This nut holds a replaceable solenoid coil on the tube of a hydraulic valve. Taking it off must not open the oil side. Distances are from the coil's outer face.

- Coil face: flat plastic up to 40 mm diameter, with a 20.1 mm bore.
- Tube: 20 mm across up to 4.2 mm, then tapering to 19.6 mm at 4.7 mm and no larger beyond.
- Thread on the tube's cap: M18 x 1.5 from 9.2 to 17.4 mm, the last 1 mm chamfered. It ends at a shoulder.
- Cap tip: 12.5 mm across, from the shoulder to 20.7 mm. A fitter pushes a rod into it, so it must stay accessible.
- Seal: O-ring 19.8 x 2.4 mm, to keep oil and coolant splash out of the gap between tube and coil.
- Tightened to 4 Nm with a spanner; it must clamp the coil and not bottom on the cap.
- Ambient 40 °C, on a coil that is warm all day.
- 20,000 are needed each year.

The nut carries little load: 4 Nm on M18 gives about 4,000 / (0.2 × 18) = 1.1 kN. Over some 360 mm² of engaged thread that is roughly 3 MPa, so glass-filled PA6 will do and cannot rust. It is injection-moulded with an unscrewing core for the thread.

A recess 25.8 mm across and 1.9 mm deep in the underside squeezes the ring by 21% against the coil, round the tube. The flange outside it spreads the clamping force over about 420 mm² of plastic, at under 3 MPa. Its edge carries 60 small teeth, 35.4 mm across.

Above the ring a 20.3 mm bore clears the tube. The thread begins at 10 mm and runs to 18.5 mm, 1.1 mm past the cap's shoulder, so the nut always seats on the coil first. The end wall has a 12.8 mm hole, through which the cap's tip stands out 0.7 mm for the rod.

The top 10 mm is a hexagon, 25 mm across flats.

The part in build123d (millimetres):

```python
"""Coil nut."""

from math import radians, tan
from build123d import *

DRAFT = 0.6
EDGE = 0.5
NUT_THREAD = 18
NUT_L = 20
NUT_AF = 25
NUT_HEX_L = 10
NUT_D = 28.8
NUT_HOLE = 12.8
NUT_EDGE = 0.6
NUT_FLANGE_D, NUT_FLANGE, NUT_BLEND, TEETH, TEETH_D, TEETH_ROOT, TEETH_T = 33.4, 3.3, 1.5, 60, 35.4, 34, 1.5
NUT_BORE, NUT_WALL, NUT_SEAL_D, NUT_SEAL_DEEP = 20.3, 1.5, 25.8, 1.9  # recess for O-ring JIS P20


def section(points):
    """The half section of a round piece about z, from (diameter, z) points."""
    with BuildSketch(Plane.XZ) as half:
        Polygon(*[(d / 2, z) for d, z in points], align=None)
    return half.sketch


hex_z, lean = NUT_L - NUT_HEX_L, 2 * NUT_L * tan(radians(DRAFT))
with BuildPart() as nut:
    revolve(section([(0, 0), (NUT_FLANGE_D, 0), (NUT_FLANGE_D, NUT_FLANGE), (NUT_D, NUT_FLANGE), (NUT_D - lean, NUT_L - NUT_EDGE), (NUT_AF - lean, NUT_L), (0, NUT_L)]), Axis.Z)
    inner, outer = nut.edges().filter_by(GeomType.CIRCLE).group_by(Axis.Z)[1].sort_by(SortBy.RADIUS)
    fillet(inner, NUT_BLEND)
    fillet(outer, EDGE)
    with BuildSketch():
        Polygon(*[Vector((TEETH_D, TEETH_ROOT)[k % 2] / 2, 0).rotate(Axis.Z, 180 * k / TEETH) for k in range(2 * TEETH)], align=None)
    extrude(amount=TEETH_T)
    with BuildPart(mode=Mode.PRIVATE) as flat:
        with BuildSketch(Plane.XZ):
            Polygon((NUT_AF / 2, hex_z), (NUT_D / 2, hex_z - NUT_EDGE), (NUT_D / 2, NUT_L), (NUT_AF / 2 - lean / 4, NUT_L), align=None)
        extrude(amount=NUT_AF / 2, both=True)
    with PolarLocations(0, 6):
        add(flat.part, mode=Mode.SUBTRACT)
    revolve(section([(0, 0), (NUT_SEAL_D, 0), (NUT_SEAL_D, NUT_SEAL_DEEP), (NUT_BORE + lean / 2, NUT_SEAL_DEEP), (NUT_BORE, hex_z), (NUT_THREAD, hex_z),
                     (NUT_THREAD, NUT_L - NUT_WALL), (NUT_HOLE, NUT_L - NUT_WALL), (NUT_HOLE, NUT_L), (0, NUT_L)]), Axis.Z, mode=Mode.SUBTRACT)

result = nut.part
```
